In a robot's ankle this pin is the axis about which the foot rolls by 25 degrees each way. From its middle outward it passes through a 16 mm cross pin with a 10.2 mm hole, a block of 10 mm bore that ends 21.95 mm from the middle, and on each side a plain bush of 10 mm bore, from 22 to 31 mm. The rear bore is blind, 33 mm from the middle, so the pin goes in and comes out at the front. A 5.5 mm hole along the cross pin's axis meets this pin at its middle; what is done there must lock both pins. In a deep crouch the foot presses with 10.6 kN across the axis, half on each bush. 40 pieces a year are needed.

The bushes end 31 mm from the middle, so the pin is 62 mm long and stops 2 mm short of the blind bore's floor. Its diameter is 9.97 mm, a running fit in the bushes.

Each bush carries 5.3 kN about 5 mm outside the block's support: 26 N m, or about 290 MPa in the pin at the block's mouth, with the front thread's hole taken off. That calls for quenched and tempered 42CrMo4. The pin is turned in collets and then ground, because it runs in the bushes.

An M5 thread goes across its middle. A screw along the cross pin's axis enters it, and so locks both pins without glue. Since nobody can push from behind, the front end has a second M5 thread, 10 mm deep. A screw in it turns the cross thread into line, and later draws the pin. Both ends have a 0.5 mm chamfer.

CAD program (build123d, mm):

```python
"""Ankle roll pin. Its front end lies on z = 0, and its middle at z = -31. The lock screw goes into the thread across its middle. It is turned into line, and drawn, by the thread in its front end."""

import math
from build123d import *

PITCH = {2.5: 0.45, 3: 0.5, 4: 0.7, 5: 0.8, 6: 1, 8: 1.25}
RUNNING = 0.03
DOWN = (Align.CENTER, Align.CENTER, Align.MAX)
X = Vector(1, 0, 0)


def frame(at, z_dir, x_dir=None):
    """A place by its origin, its z and, where it matters, its x."""
    return Plane(origin=at, z_dir=z_dir, x_dir=x_dir).location


def drilled(d, deep):
    """A hole down from each current location."""
    Cylinder(d / 2, deep, align=DOWN, mode=Mode.SUBTRACT)


def tapped(d, deep):
    """A blind thread down from each current location, with the tap drill's hole under it."""
    drilled(d, deep)
    drilled(d - PITCH[d], deep + 2 * PITCH[d])


def chamfered(corners):
    """The points of an outline whose corners are (a, b), or (a, b, chamfer)."""
    points = []
    for before, corner, after in zip(corners[-1:] + corners[:-1], corners, corners[1:] + corners[:1]):
        if len(corner) == 2:
            points.append(corner)
            continue
        for other in (before, after):
            share = corner[2] / math.dist(other[:2], corner[:2])
            points.append(tuple(c + (o - c) * share for c, o in zip(corner[:2], other[:2])))
    return points


def half_section(corners):
    """The sketch of a turned piece from (diameter, depth) or (diameter, depth, chamfer); depth runs along -z."""
    with BuildSketch(Plane.XZ) as sketch:
        with BuildLine():
            Polyline(*chamfered([(d / 2, -depth, *rest) for d, depth, *rest in corners]), close=True)
        make_face()
    return sketch.sketch


CROSS_LONG = 44
ROLL_PIN = 10
LUG_T = 8
LUG_FACE = CROSS_LONG / 2 + 1  # from the pin's middle to the foot's two lugs, which hold the bushes
ROLL_PIN_L, PULLER_THREAD = 2 * (LUG_FACE + LUG_T), (5, 10)
LOCK_SCREW = 5


def ankle_pin_section(d, length, stock=0.0):
    """stock: what is left for grinding."""
    return [(0, 0), (d - RUNNING + stock, 0, 0.5 + stock / 2), (d - RUNNING + stock, length, 0.5 + stock / 2), (0, length)]


with BuildPart() as pin:
    revolve(half_section(ankle_pin_section(ROLL_PIN, ROLL_PIN_L)), Axis.Z)
    tapped(*PULLER_THREAD)
    with Locations(frame((ROLL_PIN, 0, -ROLL_PIN_L / 2), X)):
        drilled(LOCK_SCREW, 2 * ROLL_PIN)

result = pin.part
```
